Hot-rolled steel plates, 1 to 12 mm thick, are pushed over steel slats at 20 m/min. Each slat needs a replaceable sliding surface. This one starts at a lane 185 mm wide, where the plate has no support.

- Datum: the slat's end at the lane; distances run away from it.
- Slat top: flat, 120 mm wide, with M5 threads on its centre line at 60, 720, 1380 and 2040 mm.
- The next sliding surface begins at 2105 mm.
- Sliding height: 10 mm above the slat.
- Plates travel both ways, and their edges mustn't catch.
- Load: 0.26 kN per metre; mill scale and oil.
- No fixing may touch the plate, even after 1 mm of wear.

We need 180 a year.

Mill scale and oil call for a hard surface that doesn't swell and slides dry. Phenolic laminate does this. It also grows with heat little more than the steel below, which matters on a strip 2100 long with fixed screws.

The strip is 120 wide and 10 thick, and leaves a 5 gap to its neighbour. Each end is bevelled 3 down over 18. The front edge of a 1 mm plate, hanging free over the 185 lane and the bevel before it, droops about 1.8 mm, counting its tilt on the lane's far edge, so it meets the slope and is lifted. After 1 mm of wear, 2 of slope is left for a droop of 1.6. Bevels 2 down over 12 would do only until about 0.5 mm has worn away: after 1 mm their slope is 1 deep, the edge still droops 1.4, and it would strike the strip's end 0.4 below the slope. Plates cross the lane both ways, so the designer of the strip on its other side is asked for the same bevels, 3 down over 18.

Four countersunk M5 screws hold it. Their heads lie 1.5 below the surface, so after 1 mm of wear the plate still clears them by 0.5, and more than 5 of laminate is left under each head.

It is sawn from strip, bevelled on a router and drilled; no mould is needed.

The part in CadQuery (millimetres):

```python
"""Short strip."""

import cadquery as cq

CLEAR = {4: 4.5, 5: 5.5, 6: 6.6, 8: 9, 10: 11, 12: 13.5, 16: 17.5, 20: 22}  # ISO 273 clearance holes
SLAT_W = 120
STRIP_T, STRIP_LENGTH, STRIP_GAP = 10, 2280, 5  # phenolic wear strips, which grow with heat little more than the slats
STRIP_X = [-STRIP_LENGTH - (STRIP_LENGTH + STRIP_GAP) * k for k in range(3)]
STRIP_SCREWS, STRIP_SCREW_END = 4, 60
STRIP_BEVEL, STRIP_BEVEL_L = 3, 18  # lifts a thin plate's drooping edge out of the lane, even after 1 mm of wear
STRIP_HEAD_DOWN = 1.5  # screw heads lie below the sliding face
LANE_W = 185
LANE_REAR = STRIP_X[0]
LANE_FRONT = LANE_REAR - LANE_W
SHORT_STRIP = LANE_FRONT - STRIP_X[1]


def sunk_mouth(thread, down):
    return round(2.24 * thread + 2 * down, 2)  # ISO 10642 head


def strip_screws(length):
    return [STRIP_SCREW_END + (length - 2 * STRIP_SCREW_END) * k / (STRIP_SCREWS - 1) for k in range(STRIP_SCREWS)]


length = SHORT_STRIP

result = (
    cq.Workplane("XZ")
    .polyline([
        (0, 0),
        (length, 0),
        (length, STRIP_T - STRIP_BEVEL),
        (length - STRIP_BEVEL_L, STRIP_T),
        (STRIP_BEVEL_L, STRIP_T),
        (0, STRIP_T - STRIP_BEVEL),
    ])
    .close()
    .extrude(SLAT_W / 2, both=True)
    .faces(">Z")
    .workplane(origin=(0, 0, STRIP_T))
    .pushPoints([(x, 0) for x in strip_screws(length)])
    .cskHole(CLEAR[5], sunk_mouth(5, STRIP_HEAD_DOWN), 90)
)
```
